Four of these guide the sliding plate of a robot joint's brake; with six joints that makes 24,000 a year.

Each pin is fixed in a steel ring 4.76 mm thick, in a reamed 5 mm hole, and may not stand out under the ring. The plate is 3.04 mm thick, with 5.7 mm holes. Released, its underside lies 2.4 mm above the ring. Springs then lift it by 2.8 mm, and the pin must end that travel. A coil spring stands round each pin between ring and plate, with 5.96 mm inside diameter. Over two of the pins lies the brake's lever, 9.4 mm above the ring.

When the brake catches, a stop pin on the plate halts a ratchet on the motor, and the plate is pushed sideways. The ratchet strikes with up to 0.25 J; then a clutch slips, and if only two pins touch, one may take 160 N. The brake runs dry. How high the plate stops decides whether the brake bites, so that height must not depend on how hard the pin was pressed in.

At 24,000 a year a headed pin should be formed, not turned. It is cold headed in 23MnB4, then hardened to about 40 HRC against wear from the plate.

The body is 5.5 mm, which leaves 0.2 mm in the plate's holes and passes inside the spring. Its length is 2.4 + 3.04 + 2.8 = 8.24 mm, from the ring to the underside of the head. A 7.5 mm head stops the plate there. It is 0.8 mm high, and ends 0.36 mm under the lever.

Below, the pin steps down to a 5 mm knurled spigot, 4.66 mm long, so it ends 0.1 mm inside the ring. The step seats on the ring and fixes the head's height. It is only 0.25 mm wide and bears on 4.1 mm², which a ring of S355 carries up to 4.1 × 355 = 1,460 N. So the hole gets no chamfer on top, and the press must stop before its force rises by 1,400 N over what drives the knurl.

With the plate lifted, 160 N acts 6.7 mm above the ring. At the spigot that gives 1,070 / 12.3 = 87 MPa, which is low for this steel.

The ratchet's blow is not in that sum. At 40 HRC the steel yields at about 1,100 MPa, so one pin bears 1,100 × 12.3 / 6.7 = 2,020 N. It has then bent by 0.02 mm, and taken up only 0.02 J of the 0.25 J. The ring gives way sooner: 2,020 N would press the edge of its hole with 2,020 / (5 × 4.66) × (4 + 6 × 6.7 / 4.66) = 1,100 MPa. Its S355 begins to yield at 2,020 × 355 / 1,100 = 650 N, and the pin may work loose before it bends. How much the plate's mass and the other parts take is open. Before the pins are ordered, the brake of a trial joint of the largest size, where the blow is hardest, must catch at full speed on sample pins, and leave them straight and tight in the ring.

The model, in FreeCAD:

```python
"""Guide pin; z = 0 is the underside of its head, 8.24 mm above the ring."""

import FreeCAD as App
import Part
from FreeCAD import Vector

PRESS = 0.03  # the knurl over its reamed hole, on the diameter
GUIDE_RING = 4.76
ENGAGING_PLATE = 3.04
RATCHET = 1.9
BRAKE_CLEARANCE = 0.9  # from the stop pin to the ratchet, released
BRAKE_LIFT = BRAKE_CLEARANCE + RATCHET  # engaged, the stop pin stands across the ratchet's whole tooth
SPRING_FITTED = 2.4
GUIDE_PIN_D = 5.5
GUIDE_SPIGOT_D = 5
PIN_HEAD_RIM = 1
PIN_HEAD_HEIGHT = 0.8


def half_section(*points):
    """A face of (radius, height) points, to be revolved about the Z axis."""
    outline = [Vector(radius, 0, height) for radius, height in points]
    return Part.Face(Part.makePolygon(outline + outline[:1]))


def headed_pin(profile):
    return half_section(*profile).revolve(Vector(0, 0, 0), Vector(0, 0, 1), 360)


GUIDE_PIN_BODY, GUIDE_SPIGOT = SPRING_FITTED + ENGAGING_PLATE + BRAKE_LIFT, GUIDE_RING - 0.1


def guide_pin_profile():
    """The shoulder on the guide ring sets the head's height, and so the brake's lift; the spigot is knurled."""
    spigot, r, head, end = (GUIDE_SPIGOT_D + PRESS) / 2, GUIDE_PIN_D / 2, GUIDE_PIN_D / 2 + PIN_HEAD_RIM, -GUIDE_PIN_BODY - GUIDE_SPIGOT
    return [(0, end), (spigot - 0.3, end), (spigot, end + 0.3), (spigot, -GUIDE_PIN_BODY), (r, -GUIDE_PIN_BODY), (r, 0), (head, 0), (head, PIN_HEAD_HEIGHT), (0, PIN_HEAD_HEIGHT)]


def make_guide_pin():
    return headed_pin(guide_pin_profile())


result = make_guide_pin()
Part.show(result)
```
